Between a combat robot's spinning blade and its weapon motor we want a removable wall. It keeps debris off the motor and props the middle of the lid.

Coordinates: x across, y to the rear, z up from the underside. The floor plate's top is at z 1.2 and the lid's underside at z 49.8; the lid starts at y 43. The blade sweeps a radius of 44.5 mm about (y -7, z 57.5), within x ±6. Only its one tooth reaches that far; the other end reaches 37 mm. The weapon's lock pin holds the tooth to the rear. The motor is 30 mm across, centred at (58.5, 24.5), shifts 2.5 mm up or down, and ends at x -10. A belt runs from x 8.5 outwards and must stay free.

M3 screws come through the floor at x -8.5 and 2, y 38.75, and through the lid at x -3.5, y 55. With the lid off, the wall must lift straight out. Expect knocks from debris and blows on the lid, but no steady load. Two a year.

The room between blade and motor is narrow and slanted, and the wall needs bosses at foot and top. Powder-printed PA12 gives that in one piece.

The wall is 2.5 mm thick, and 2.3 mm where it leans. It stands upright at y 37.5 up to z 36, then leans back to meet the lid's edge at y 43. The lean keeps it 4.8 mm outside the blade's circle; carried straight up, it would come within 0.7 mm. The motor keeps 3.5 mm behind it.

Across the robot it runs from x -13, past the motor's end, to x 6.5, which leaves 2 mm to the belt.

Two bosses at the foot and one at the end of a 6 mm wide arm take M3 heat-set inserts in holes 5.5 mm deep. The arm reaches back over the motor to the lid's screw and props the lid there. Its boss is 7 mm high, so the motor still passes beneath at the top of its travel. Nothing hooks under a neighbour, so the wall lifts straight out once the blade's tooth points to the front. With the tooth to the rear, where the lock pin holds it, the foot bosses would strike it on the way up: they reach forward to y 35, up to 2.5 mm inside the blade's circle. So unplug the battery first, then draw the lock pin and turn the tooth to the front; the blade's other end clears the bosses by 5 mm.

The model, in CadQuery:

```python
"""Bulkhead. Stands between blade and motor and props the lid. It ends short of the belt, and lifts out to free the weapon."""

import cadquery as cq

INSERT_D = 4
INSERT_DEPTH = 5.5
BOSS_D, BOSS_L = 7.6, 7
PLATE = 1.2
BODY_HEIGHT = 51
BODY_TOP = BODY_HEIGHT - PLATE
BULKHEAD_LID_SCREW = (-3.5, 55)
NOTCH_Y = 43
BULKHEAD_X, BULKHEAD_Y, BULKHEAD_T, BULKHEAD_ARM = (-13, 6.5), 37.5, 2.5, 6
BULKHEAD_FACE = [(BULKHEAD_Y, PLATE), (BULKHEAD_Y, 36), (NOTCH_Y, BODY_TOP)]
BULKHEAD_FLOOR_SCREWS = [(x, BULKHEAD_Y + BULKHEAD_T / 2) for x in (-8.5, 2)]

BULKHEAD_LID_SEAT = cq.Workplane("XY", origin=(*BULKHEAD_LID_SCREW, BODY_TOP))
BULKHEAD_FLOOR_SEATS = cq.Workplane("XY", origin=(0, 0, PLATE)).pushPoints(BULKHEAD_FLOOR_SCREWS)

wall = (
    cq.Workplane("YZ", origin=(BULKHEAD_X[0], 0, 0))
    .polyline([*BULKHEAD_FACE, *[(y + BULKHEAD_T, z) for y, z in BULKHEAD_FACE[::-1]]])
    .close()
    .extrude(BULKHEAD_X[1] - BULKHEAD_X[0])
)
arm = cq.Workplane("XY", origin=(BULKHEAD_LID_SCREW[0], NOTCH_Y, BODY_TOP - BOSS_L)).box(
    BULKHEAD_ARM, BULKHEAD_LID_SCREW[1] - NOTCH_Y, BOSS_L, centered=(True, False, False)
)

bulkhead = (
    wall.union(arm)
    .union(BULKHEAD_LID_SEAT.circle(BOSS_D / 2 - 0.1).extrude(-BOSS_L))
    .union(BULKHEAD_FLOOR_SEATS.circle(BOSS_D / 2 - 0.1).extrude(BOSS_L))
    .cut(cq.Workplane("XY", origin=(*BULKHEAD_LID_SCREW, BODY_TOP)).circle(INSERT_D / 2).extrude(-INSERT_DEPTH))
    .cut(
        cq.Workplane("XY", origin=(0, 0, PLATE))
        .pushPoints(BULKHEAD_FLOOR_SCREWS)
        .circle(INSERT_D / 2)
        .extrude(INSERT_DEPTH)
    )
)

result = bulkhead
```
